Carries a small servo motor across a robot's forearm and lets its toothed belt be tensioned. Datum: the motor's axis in its working place, x toward the wrist.
- Motor: 40 mm square, pilot Ø30 × 2.5, two M4 clearance holes on Ø46, on a diagonal.
- Two cast ledges cross the forearm at x = ±33, each 8 mm wide and 14 mm deep, with M3 threads at ±12.5 mm. The motor hangs between them.
- The rear ledge's back face is at x = −37.
- The belt passes 8.6 mm over the ledges. Across the forearm there is room for 20.4 mm to one side of the motor's axis, up to the boss of a cover screw, and 25 mm to the other, up to the second motor's encoder.
- To change the belt, the motor must slide 5 mm toward the wrist.
- Belt pull: about 90 N at peak, toward the wrist, besides the tension.
- Clean, dry interior. Two per robot, 400 a year.

The motor has to slide and then stay put, so the bracket is a slotted plate with a tab for a tension screw. One strip of 4 mm galvanised steel, cut and bent once, gives both. Steel also holds the M4 threads for motor and tension screw in 4 mm.

The plate is 40 mm wide and reaches over both ledges. Under the belt, 4 mm of plate, a washer and an M3 head come to 7.5 mm, within the 8.6 mm. A 30.2 mm hole centres the motor.

Four slots, 11 × 4 mm, let it move 5 mm toward the wrist to free the belt and 2 mm back to tighten it. The tab is bent down beside the motor, behind the rear ledge. Its M4 screw pushes on the ledge's back face and so draws the motor away from the wrist, against the belt. The M3 screws then lock the plate.

The part in CadQuery (millimetres):

```python
"""Motor bracket. Its outer face lies on z = 0, with the motor's axis at x = 52, y = 0; z runs toward the motor, so the tab stands up."""

import cadquery as cq

MOTOR_PILOT, MOTOR_CIRCLE, MOTOR_SCREW = 30, 46, 4
WRIST_MOTOR_Z = 20.5
LEDGE_X, BRACKET_SHEET = (-33, 33), 4  # screws on the ledge, from the motor's axis


def angle(thick, leg, height, width):
    """A strip that lies from x = 0 to leg and is bent up at x = 0, to height over its underside; the radius is one thickness."""
    t = thick
    return (
        cq.Workplane("XZ")
        .polyline([(-t, 0), (leg, 0), (leg, t), (0, t), (0, height), (-t, height)])
        .close()
        .extrude(width / 2, both=True)
        .edges("|Y")
        .edges(cq.selectors.NearestToPointSelector((-t, 0, 0)))
        .fillet(2 * t)
        .edges("|Y")
        .edges(cq.selectors.NearestToPointSelector((0, 0, t)))
        .fillet(t)
    )


BRACKET_MOTOR_X, BRACKET_SLOT, BRACKET_BORE = 52, (7, 4), MOTOR_PILOT + 0.2
BELT_SLACK = 5  # the motor slides so far toward the wrist, and the belt lifts over the flanges
BRACKET_SLOTS = [(x + BRACKET_MOTOR_X + BRACKET_SLOT[0] / 2 - BELT_SLACK, z - WRIST_MOTOR_Z) for x in LEDGE_X for z in (8, 33)]
TENSION_SCREW, TENSION_SCREW_Z = 4, 15  # its tip bears on the rear ledge

bracket = (
    angle(BRACKET_SHEET, 93, 21, 40)
    .copyWorkplane(cq.Workplane("XY"))
    .pushPoints(BRACKET_SLOTS)
    .slot2D(BRACKET_SLOT[0] + BRACKET_SLOT[1], BRACKET_SLOT[1])
    .cutBlind(BRACKET_SHEET)
    .copyWorkplane(cq.Workplane("XY", origin=(BRACKET_MOTOR_X, 0, 0)))
    .circle(BRACKET_BORE / 2)
    .cutBlind(BRACKET_SHEET)
    .copyWorkplane(cq.Workplane("XY", origin=(BRACKET_MOTOR_X, 0, 0)))
    .polarArray(MOTOR_CIRCLE / 2, -45, 360, 2)
    .circle(MOTOR_SCREW / 2)
    .cutBlind(BRACKET_SHEET)
    .copyWorkplane(cq.Workplane("YZ", origin=(-BRACKET_SHEET, 0, TENSION_SCREW_Z)))
    .circle(TENSION_SCREW / 2)
    .cutBlind(BRACKET_SHEET)
)

result = bracket
```
